We need a bumper for the corners of a racing quadcopter that often hits gates. It sits between two plates. The datum is the motor's axis, with x and y outward and heights from the lower plate's upper face, in mm.

1. Four loose spacers, 4.5 in diameter and 13 long, stand at (±8, 0) and (0, ±8). The bumper must hold them while the corner is put together.
2. Braces 1.9 thick run inward along both outer sides, starting 3.2 inward of the axis; their outer faces lie 5.95 from the axis.
3. The upper plate lies from 13.05 to 14.95 high, and its edge is 11.3 outward. The bumper should cover this edge but must not be squeezed by the plate.
4. An arm 1.9 thick enters from the inside, at 31 or 45 degrees, and ends 4 from the axis. The same piece should serve all corners.
5. A driver for a screw with a 3.6 head passes along the axis.
6. The yearly need is 2,000. The maker can't print flexible plastics.

A bumper has to give and recover, so it is TPU. With flexible printing ruled out and 2,000 a year from one shape, a mould is the way.

A wall about 1.3 to 2.1 mm thick wraps the outside of the corner and turns in toward the braces at both ends. The inside stays open, so an arm can enter at either angle and one tool serves every corner.

The mould parts 11 mm up, at a 0.3 mm step, with 0.6 degrees of draft each way. The spacers' bores are narrowest there, at 4.4 mm, and grip by 0.1 mm. The two outer sleeves run down the full height; the inner ones are short. A cross of 1.2 mm ribs joins them to an eye for the driver.

The body stops 0.3 mm under the upper plate, and only a rim of about 1.2 mm rises past the plate's edge. The rim's inner face, 2.2 mm high, has the same 0.6 degrees, opening upward: a straight face would rub on the mould over its whole height as the part comes out. This leaves the rim about 1.1 mm thick at its top.

The model, in build123d:

```python
"""Foot. Bumper of a corner, between its two plates."""

from build123d import *

PLATE = RAIL = 1.9
SPACER_D, SPACER_LENGTH = 4.5, 13  # standard M3 spacer, on which each motor screw comes tight
CORNER_NIP = 0.05  # arm and braces are this much higher than the spacers, so that the plates always clamp them
RAIL_HEIGHT = SPACER_LENGTH + CORNER_NIP
BRACE_OUT = 5  # brace's middle plane outside the motor axes
CORNER_IN = 12.5
MOTOR_PCD = 16
FOOT_OUT, FOOT_TIP, FOOT_RIM, FOOT_PLAY = 12.8, 10.7, 1.2, 0.3
FOOT_BAND_Z, FOOT_STEP, FOOT_CHAMFER = 11, 0.3, 0.7
FOOT_WALL, FOOT_SLEEVE_R, FOOT_RIB = 1.8, (3.4, 3), 1.2  # outer and inner sleeves
FOOT_WEB, FOOT_EYE_R = 3, (2.8, 1.9)  # depth of the web under the band, and its eye for the shaft screw's driver
DRAFT = 0.6
GRIP = 0.1  # a seat is this much tight where it is narrowest
SOFT_GAP = 0.3  # the bumper's body ends this far under the upper plate, which clamps only arm and braces
MOTOR_HOLES = [(MOTOR_PCD / 2, 0), (0, MOTOR_PCD / 2), (-MOTOR_PCD / 2, 0), (0, -MOTOR_PCD / 2)]


def rounded(corners):
    """A polygon through (x, y, corner radius)."""
    with BuildSketch(mode=Mode.PRIVATE) as sketch:
        Polygon(*[c[:2] for c in corners], align=None)
        for x, y, r in corners:
            if r:
                fillet(sketch.vertices().sort_by_distance((x, y, 0))[0], r)
    return sketch.sketch if sketch.sketch.faces()[0].normal_at().Z > 0 else Sketch([-sketch.sketch.faces()[0]])


def corner_edge(inset):
    """The outward edge that foot and motor plates share, set in by inset, as (x, y, corner radius)."""
    out, tip = FOOT_OUT - inset, FOOT_TIP - 0.8 * inset
    half = [(out - 2.4, -CORNER_IN, 1), (out, -4, 12 - inset), (out, 3.5, 12 - inset)]
    return half + [(tip, tip, 4 - inset)] + [(y, x, r) for x, y, r in reversed(half)]


def foot_half(inset, height):
    """From the band up or down: a wall round the outside of the corner, turned in to the braces at both ends, and a web with a sleeve for each spacer."""
    face, end = BRACE_OUT + RAIL / 2 + FOOT_PLAY, FOOT_WALL - FOOT_STEP - CORNER_IN
    inside = [(max(x, end), max(y, end), r) for x, y, r in reversed(corner_edge(FOOT_WALL))]
    wall = rounded(corner_edge(inset) + [(-CORNER_IN, face, 0), (end, face, 0), *inside, (face, end, 0), (face, -CORNER_IN, 0)])
    band, web, seat = Plane.XY.offset(FOOT_BAND_Z), max(height, -FOOT_WEB), (SPACER_D - GRIP) / 2
    with BuildPart() as half:
        with BuildSketch(band):
            add(wall)
        extrude(amount=height)
        draft(half.faces().filter_by(Axis.Z, reverse=True), band, DRAFT if height > 0 else -DRAFT)
        for angle in (0, 90):
            with BuildSketch(band):
                Rectangle(MOTOR_PCD, FOOT_RIB, rotation=angle)
            extrude(amount=web, taper=DRAFT)
        for places, radii, reach in ((MOTOR_HOLES[:2], (FOOT_SLEEVE_R[0], seat), height), (MOTOR_HOLES[2:], (FOOT_SLEEVE_R[1], seat), web), ([(0, 0)], FOOT_EYE_R, web)):
            for r, taper, mode in zip(radii, (DRAFT, -DRAFT), (Mode.ADD, Mode.SUBTRACT)):
                with BuildSketch(band):
                    with Locations(*places):
                        Circle(r)
                extrude(amount=reach, taper=taper, mode=mode)
    return half.part


halves = [foot_half(FOOT_STEP, -FOOT_BAND_Z), foot_half(0, RAIL_HEIGHT + PLATE - FOOT_BAND_Z)]
with BuildPart() as foot:
    add(halves)
    chamfer(foot.edges().group_by(Axis.Z)[0].sort_by_distance((FOOT_OUT, FOOT_OUT, 0))[0], FOOT_CHAMFER)
    with BuildSketch(Plane.XY.offset(RAIL_HEIGHT - SOFT_GAP)):
        add(rounded([(x, y, 0 if -CORNER_IN in (x, y) else r) for x, y, r in corner_edge(FOOT_RIM)] + [(-CORNER_IN, -CORNER_IN, 0)]))
    extrude(amount=PLATE + SOFT_GAP, taper=-DRAFT, mode=Mode.SUBTRACT)  # the rim's inner face opens upward, to leave the mould

result = foot.part
```
